This is the upper deck of a quadcopter body, and a 2.5 kg battery is strapped on it. Measure from the centre of its underside, x towards the tail.

It rests on four arm sockets on the diagonals, each 34 mm wide and ending 142 mm out. Each has a key 19.9 (outward) x 17.9 x 0.9 mm, R3 corners, centred at 123.5 mm, where motor wires also come up through a 12 mm hole. M2.5 threads lie at 110.5 and 136.5 mm, 14.5 mm to either side. Two posts at x 128.5, y ±14 take M2 countersunk screws. Below, at x ±76, 27 mm squares of M2.5 screws must be reached with a key while this deck is on.

A video antenna rises at x 132, y 0, and a camera lead leaves at the nose. Camera side plates, 2 mm thick and 20 mm apart inside, have tabs 3.5 mm long at x -125 and -114. In flight each socket pushes inward with 371 N. We build 300 a year, for outdoor use.

Two loads matter: the battery's 25 N and the sockets' push. 6061-T6 sheet 2 mm thick takes both. Across the middle, 109 mm of width remains beside the strap slots. Two sockets push there with 2 x 371 x 0.707 = 525 N, or 2.4 MPa, and the battery adds about 13 MPa in bending over the 150 mm between sockets.

The sheet is drilled and routed, then anodised. Seats 20 x 18 mm and 1 mm deep drop over the keys, so the deck finds its place before any screw goes in. The screws clamp full thickness beside them. In carbon laminate these seats would cut half the plies.

Four slots 52 mm long take the straps. Holes of 7 mm let a key down to the screws below. A vee notch 10.4 mm deep in the tail clears the antenna, and a smaller one in the nose passes the camera lead. The post screws are countersunk flush.

The model, in CadQuery:

```python
"""Top plate."""

import math
import cadquery as cq

ARM_ANGLES = (-45, 45, 135, 225)  # the two rear arms, then the two front arms
CLEARANCE = 2.7
FLUSH_CLEARANCE = 2.2
FLUSH_HEAD_D = 4.5
SOCKET_FACE = 142  # from the centre of the frame
SOCKET_W = 34
DECK_SCREW_X = (-5.5, -31.5)
DECK_SCREW_Y = 14.5
WIRE_HOLE_X, WIRE_HOLE_D = -18.5, 12
SEAT_L, SEAT_W, SEAT_R, SEAT_DEPTH = 20, 18, 3, 1
TOP_T = 2
PLATE_L, PLATE_WAIST = 266, 176
NOSE_W = 69
NOSE_FLANK = 36  # the 45 degree flank, along each axis
WAIST_RUN = 64  # from the centre to where the waist turns out to the corner
WAIST_R, FLANK_R, CORNER_R = 76, 20, 2
SMALL_HOLES = ((39.5, 79.5), (111.5, 49.5))
STANDOFF_X, STANDOFF_Y = 128.5, 14
CAMERA_W, CHEEK_T = 20, 2  # a 20 mm micro FPV camera between the buyer's two cheeks
TAB_X, TAB_L, TAB_PLAY = (-125, -114), 5, 0.2
PORT_X, PORT_L, PORT_W, PORT_R = 76, 10, 23, 1.6
PORT_HOLE_PITCH, KEY_HOLE_D = 27, 7
STRAP_SLOT_L, STRAP_SLOT_R = 52, 3
INNER_SLOT_Y, INNER_SLOT_W = 20, 21
OUTER_SLOT_Y, OUTER_SLOT_W = 64, 12.5
SLANT_SLOT_AT, SLANT_SLOT_L, SLANT_SLOT_W, SLANT_SLOT_R, SLANT_ANGLE = (69, 49), 31, 13.5, 5, 30
NOSE_NOTCH, TAIL_NOTCH, NOTCH_R = (6, 9), (12, 14), 1.6  # depth and width of each vee
DECK_SCREWS = [(x, side * DECK_SCREW_Y) for x in DECK_SCREW_X for side in (1, -1)]
STANDOFFS = [(STANDOFF_X, side * STANDOFF_Y) for side in (1, -1)]


def four(x, y):
    """A point and its mirror images in both axes."""
    return [(x, y), (-x, y), (-x, -y), (x, -y)]


def turned(x, y, angle):
    """A point turned about the centre of the frame."""
    c, s = math.cos(math.radians(angle)), math.sin(math.radians(angle))
    return (x * c - y * s, x * s + y * c)


def on_arms(points):
    """Points of a socket, as they lie in the plates at all four corners."""
    return [turned(SOCKET_FACE + x, y, angle) for angle in ARM_ANGLES for x, y in points]


def corners_at(body, points):
    """The upright edges of the plate at the given points."""
    return body.newObject(
        [body.edges("|Z").edges(cq.selectors.NearestToPointSelector((x, y, TOP_T / 2))).val() for x, y in points]
    )


PORT_HOLES = [(side * PORT_X + x, y) for side in (1, -1) for x, y in four(PORT_HOLE_PITCH / 2, PORT_HOLE_PITCH / 2)]
WIRE_HOLES = on_arms([(WIRE_HOLE_X, 0)])
PLATE_HOLES = on_arms(DECK_SCREWS) + [(-x, y) for x, y in STANDOFFS] + [p for at in SMALL_HOLES for p in four(*at)]


def plate_blank():
    """Waisted sides, a lobe over each socket, a faceted nose and tail."""
    lobe = [turned(SOCKET_FACE, side * SOCKET_W / 2, 45) for side in (-1, 1)]
    nose = (PLATE_L / 2, NOSE_W / 2)
    flank = (PLATE_L / 2 - NOSE_FLANK, NOSE_W / 2 + NOSE_FLANK)
    waist = (WAIST_RUN, PLATE_WAIST / 2)
    quarter = [nose, flank, *lobe, waist]
    half = quarter + [(-x, y) for x, y in reversed(quarter)]
    outline = half + [(x, -y) for x, y in reversed(half)]
    blank = cq.Workplane("XY").polyline(outline).close().extrude(TOP_T)
    for points, radius in (([waist], WAIST_R), ([flank], FLANK_R), ([nose, *lobe], CORNER_R)):
        blank = corners_at(blank, [p for at in points for p in four(*at)]).fillet(radius)
    # for the camera lead and the video antenna
    for side, (depth, width) in ((-1, NOSE_NOTCH), (1, TAIL_NOTCH)):
        edge, root = side * PLATE_L / 2, (side * (PLATE_L / 2 - depth), 0)
        notch = cq.Workplane("XY").polyline([root, (edge, -side * width / 2), (edge, side * width / 2)]).close()
        blank = blank.cut(notch.extrude(TOP_T))
        blank = corners_at(blank, [root]).fillet(NOTCH_R)
    return blank


def rounded_slots(points, length, width, radius, depth=TOP_T, angle=0):
    """Cutters for rounded rectangles, from the underside up."""
    slot = cq.Sketch().rect(length, width, angle=angle).vertices().fillet(radius)
    return cq.Workplane("XY").pushPoints(points).placeSketch(slot).extrude(depth)


plate = plate_blank()

# strap slots
for y, width in ((INNER_SLOT_Y, INNER_SLOT_W), (OUTER_SLOT_Y, OUTER_SLOT_W)):
    plate = plate.cut(rounded_slots([(0, y), (0, -y)], STRAP_SLOT_L, width, STRAP_SLOT_R))
for x, y in four(*SLANT_SLOT_AT):
    slant = -math.copysign(SLANT_ANGLE, x * y)
    plate = plate.cut(rounded_slots([(x, y)], SLANT_SLOT_L, SLANT_SLOT_W, SLANT_SLOT_R, angle=slant))

# cable ports
plate = plate.cut(rounded_slots([(PORT_X, 0), (-PORT_X, 0)], PORT_L, PORT_W, PORT_R))

# tab slots
plate = plate.cut(
    cq.Workplane("XY")
    .pushPoints([(x, side * (CAMERA_W + CHEEK_T) / 2) for x in TAB_X for side in (1, -1)])
    .slot2D(TAB_L, CHEEK_T + TAB_PLAY)
    .extrude(TOP_T)
)

# socket seats
for angle, at in zip(ARM_ANGLES, WIRE_HOLES):
    plate = plate.cut(rounded_slots([at], SEAT_L, SEAT_W, SEAT_R, depth=SEAT_DEPTH, angle=angle))

for points, d in ((PLATE_HOLES, CLEARANCE), (PORT_HOLES, KEY_HOLE_D), (WIRE_HOLES, WIRE_HOLE_D)):
    plate = plate.faces(">Z").workplane(origin=(0, 0, TOP_T)).pushPoints(points).hole(d)

result = (
    plate.faces(">Z")
    .workplane(origin=(0, 0, TOP_T))
    .pushPoints(STANDOFFS)
    .cskHole(FLUSH_CLEARANCE, FLUSH_HEAD_D, 90)
)
```
